It joins rotor and propeller of a small quadcopter motor and runs at up to 35,000 rpm; 12,000 are needed a year. Take the frame's top face on the motor's axis as z = 0. Two ball bearings of 1.5 mm bore, with 2.2 mm inner rings, sit at z = 0 to 2 and 3.2 to 5.2, in a fixed tube of 4 mm bore that ends at z = 5.7. The rotor's hub has a 2.00 mm bore from z = 5.7 to 8.1 and is pressed on from the propeller's end. Above it a propeller hub, 6.6 mm high with a 45 degree mouth 2.6 mm wide, grips a 1.5 mm diameter. Below the lower bearing come a 0.35 mm washer and a DIN 6799 clip, size 1.2. Nothing may reach below z = -2. The shaft carries 10.7 mN m and 1.1 N upward, and takes side knocks in crashes.

Torque alone stresses a 1.5 mm shaft by only 16 x 10.7 / (π x 1.5³) = 16 MPa. Side knocks and wear decide the material: 420 stainless, turned, hardened and ground.

It runs from z = -1.7 to 15, which carries it 0.3 mm past the propeller's hub. The rotor's seat is 2.01 mm, 0.01 mm tight. Being larger than the 1.5 mm end, it lets the rotor's hub pass freely until a 0.4 mm taper leads it on. The taper fits inside the propeller's mouth.

A flange 3 mm across and 0.35 mm thick sets the rotor's height. Under it a 2.1 mm land stands on the upper bearing's 2.2 mm inner ring, so nothing rubs on the fixed part. The clip's groove has a 1.2 mm floor and is 0.5 mm wide. Both ends have 0.2 mm chamfers.

The model, in FreeCAD:

```python
"""Shaft. A taper leads the bell onto its seat, down to the flange; the land under that stands on the upper bearing's inner ring."""

import FreeCAD as App
import Part
from FreeCAD import Vector

BELL_TOP = 8.1
BELL_BORE = 2
BELL_BOSS_Z = 5.7
BEARING_TOP = 5.2
SHAFT_D, SHAFT_TOP, SHAFT_END, SHAFT_PRESS, SHAFT_CHAMFER = 1.5, 15, -1.7, 0.01, 0.2
LAND_D, FLANGE_D, FLANGE_T, SHAFT_LEAD = 2.1, 3, 0.35, 0.4
GROOVE_D, GROOVE_W, GROOVE_Z = 1.2, 0.5, -0.7

seat = (BELL_BORE + SHAFT_PRESS) / 2
shaft = Part.makeCylinder(SHAFT_D / 2, SHAFT_TOP - SHAFT_END, Vector(0, 0, SHAFT_END))
shaft = shaft.makeChamfer(SHAFT_CHAMFER, [e for e in shaft.Edges if isinstance(e.Curve, Part.Circle)])
shaft = shaft.multiFuse([
    Part.makeCylinder(LAND_D / 2, BELL_BOSS_Z - BEARING_TOP, Vector(0, 0, BEARING_TOP)),
    Part.makeCylinder(FLANGE_D / 2, FLANGE_T, Vector(0, 0, BELL_BOSS_Z - FLANGE_T)),
    Part.makeCylinder(seat, BELL_TOP - BELL_BOSS_Z, Vector(0, 0, BELL_BOSS_Z)),
    Part.makeCone(seat, SHAFT_D / 2, SHAFT_LEAD, Vector(0, 0, BELL_TOP)),
]).removeSplitter()
groove = Part.makeCylinder(SHAFT_D, GROOVE_W, Vector(0, 0, GROOVE_Z)).cut(
    Part.makeCylinder(GROOVE_D / 2, GROOVE_W, Vector(0, 0, GROOVE_Z)))
shaft = shaft.cut(groove)

result = shaft
Part.show(result)
```
